A tilting rotor mount turns on two small flanged ball bearings, one from each end of a common bore. Something must hold their inner rings apart while a nut clamps the shaft's stack.

- Housing length between the two flange seats: 9.0 mm. Each bearing reaches 3.1 mm inward from its flange.
- With the nut tight, the second flange must stand 0.05 mm off its seat, so that the clamping force bypasses the balls.
- Shaft 3.0 mm. Inner rings 4.3 mm outside. The outer rings start at 6.8 mm, with shields between them recessed 0.3 mm.
- Clamping force up to 500 N.
- Turns with the shaft, 35° each way; damp air, no access once fitted.
- 500 a year.

The length does the work: 9.0 + 0.05 − 2 × 3.1 = 2.85 mm. If it were more than 0.05 mm shorter, both flanges would seat first and the nut would load the balls. Length and squareness are therefore what to inspect.

A true 2.85 mm is not enough by itself, though. Normal-class bearings of this bore may each be up to 0.12 mm under their nominal width, so a pair can take 0.24 mm out of the stack, against a gap of 0.05 mm. Before a batch is turned, measure its bearings and housings and set the length to housing + 0.05 mm − both reaches. At assembly, see that the second flange still stands clear with the nut tight; if it doesn't, fit a longer spacer.

The bore is 3.1 mm, an easy slide on the shaft. The outside is 5 mm, which covers the inner ring's face out to its edge yet stays well inside the outer ring. Where it overhangs the shield, the 0.3 mm recess keeps it clear. The contact ring, 3.1 to 4.3 mm, has 7 mm², so 500 N presses with about 71 MPa.

I turn it from 303 stainless bar. This steel cuts cleanly to length and needs no coating that would alter it. The outer edges have 0.2 mm chamfers.

The model, in FreeCAD:

```python
"""Bearing spacer."""

import FreeCAD as App
import Part
from FreeCAD import Vector

BUSH_EDGE = 0.2
HOUSING_L = 37.5
HOUSING_SIDE_L = 28.5
BEARING_W = 4
FLANGE_T = 0.9
RING_D = 5
RING_BORE = 3.1
REAR_BEARING_AT = HOUSING_L + 0.05  # its flange stands just clear, so that the nut loads the spacer and not the balls
BEARING_SPACER_L = REAR_BEARING_AT - HOUSING_SIDE_L - 2 * (BEARING_W - FLANGE_T)
d = RING_D
bore = RING_BORE
length = BEARING_SPACER_L
edge = BUSH_EDGE

piece = Part.makeCylinder(d / 2, length)
if edge:
    piece = piece.makeChamfer(edge, [e for e in piece.Edges if isinstance(e.Curve, Part.Circle)])
piece = piece.cut(Part.makeCylinder(bore / 2, length + 2, Vector(0, 0, -1)))

result = piece
Part.show(result)
```
